Below the left edge of a robot mower's faceted body shell there is an open gap to the electronics housing and the front frame, and this visible panel closes it. In x from the centreline, y rearward from the front axle and z above the ground, the shell's edge runs through (54, −178, 176), (136, −88, 173) and (139, 128, 219), and the chin's lip below passes near (60, −150, 153) and (128, −78, 155). It can be held by 3.5 mm thread-forming screws at the housing's underside, z 180, at (91, 76) and (91, 118), and by an M4 screw at a frame pad at (96, −96, 158), but must stay outside the frame plate, which lies at z 176.5 to 180 and has its edge at x 90 from y −34 to 52. The front axle rocks below: between y −28 and 28 its top rises as far as z 175 at x 133. It sees sun, hosing and knocks but no working load; 10,000 a year.

The panel is seen and stands in the sun, so it is moulded in ASA, which stays tough outdoors, and painted.

Two flat facets start at the shell's corner points and turn inward to the chin's lip, so the body's fold lines carry on across the joint. The upper edge follows the shell's edge 0.5 mm below it, which leaves an even gap. The skin is 3 mm thick.

Behind the facets a 3 mm shelf reaches under the housing. It closes the gap and takes two screws from below. Its underside, at z 177, stays nearly 2 mm above the rocking axle. Its inner edge steps from x 92 to x 85 behind the frame plate, which brings material under the screw points at x 91. A 3 mm tab at the front takes the third screw and stops the long nose end from flapping. Long inside corners have a 1.5 mm radius.

The part in CadQuery (millimetres):

```python
"""Left sill. The facets that turn in below the shell's crease, with a shelf that closes the gap to the tub and a tab for the nose frame."""

import cadquery as cq

WALL = 3
CLEAR = {3.5: 3.9, 4: 4.5}

NOSE_FOOT = (54, -178, 176)
CHEEK_FOOT = (136, -88, 173)
LIP_FRONT, LIP_CORNER = (60, -150, 153), (128, -78, 155)
WAIST = (139, 128, 219)
HEM = [NOSE_FOOT[1:], CHEEK_FOOT[1:], WAIST[1:]]  # the shell's lower edge, as y and z
SILL_HEM = [(-200, 152), (-106, 155), (-78, 155), (-38, 159), (-32, 177), (126.7, 177)]
SILL_SCREWS, SILL_TAB, SILL_TAB_Z = [(91, 76), (91, 118)], (96, -96), (155, 158)
TUB_FLOOR_Z = 180


def facet(a, b, c, inside):
    """The plane through three corners that faces away from a point inside the body."""
    a, b, c, inside = (cq.Vector(*p) for p in (a, b, c, inside))
    normal = (b - a).cross(c - a).normalized()
    return cq.Plane(origin=a, normal=normal if normal.dot(a - inside) > 0 else normal * -1)


def shifted(point, x=0, y=0, z=0):
    return point[0] + x, point[1] + y, point[2] + z


def faceted(planes, inset=0, open_at=()):
    """The convex body behind the planes, all moved in by inset but for those in open_at."""
    body = cq.Workplane("XY").box(1600, 1600, 1600)
    for plane, depth in [(p, inset) for p in planes] + [(p, 0) for p in open_at]:
        outside = cq.Workplane(plane).workplane(offset=-depth).box(4000, 4000, 4000, centered=(True, True, False))
        body = body.cut(outside)
    return body


NOSE_IN = (0, 0, 220)
SILL_Z = TUB_FLOOR_Z - WALL


def sill_form(inset=0):
    planes = [facet(NOSE_FOOT, CHEEK_FOOT, LIP_FRONT, NOSE_IN), facet(CHEEK_FOOT, WAIST, LIP_CORNER, NOSE_IN)]
    return faceted(planes, inset, [facet(NOSE_FOOT, shifted(NOSE_FOOT, y=10), shifted(LIP_FRONT, x=2), (100, 0, 200))])


shelf = (
    cq.Workplane("XY", origin=(0, 0, SILL_Z))
    .polyline([(140, -30), (140, 126), (85, 126), (85, 58), (92, 53), (92, -30)])
    .close()
    .extrude(WALL)
)

tab_x0, tab_x1 = SILL_TAB[0] - 7, 140
tab_height = SILL_TAB_Z[1] - SILL_TAB_Z[0]
tab = (
    cq.Workplane("XY", origin=((tab_x0 + tab_x1) / 2, SILL_TAB[1], SILL_TAB_Z[0]))
    .placeSketch(cq.Sketch().rect(tab_x1 - tab_x0, 16).vertices().fillet(3))
    .extrude(tab_height, taper=1)
)

hem = (
    cq.Workplane("YZ")
    .polyline(SILL_HEM + [(y, z - 0.5) for y, z in HEM[::-1]] + [(-200, HEM[0][1] - 0.5)])
    .close()
    .extrude(400, both=True)
)

sill = (
    sill_form()
    .cut(sill_form(WALL))
    .union(shelf)
    .union(tab)
    .intersect(sill_form())
    .intersect(hem)
)

# the hollow corners: between the two facets, along the shelf and along the tab
corners = [(128.7, -82.1, 163.9), (125.8, 48, TUB_FLOOR_Z), (110.3, -96, SILL_TAB_Z[1])]
inside_corners = [sill.edges(cq.selectors.NearestToPointSelector(p)).val() for p in corners]
sill = sill.newObject(inside_corners).fillet(WALL / 2)

screw_holes = cq.Workplane("XY", origin=(0, 0, SILL_Z)).pushPoints(SILL_SCREWS).circle(CLEAR[3.5] / 2).extrude(WALL)
tab_hole = cq.Workplane("XY", origin=(*SILL_TAB, SILL_TAB_Z[0])).circle(CLEAR[4] / 2).extrude(tab_height)

result = sill.cut(screw_holes).cut(tab_hole)
```
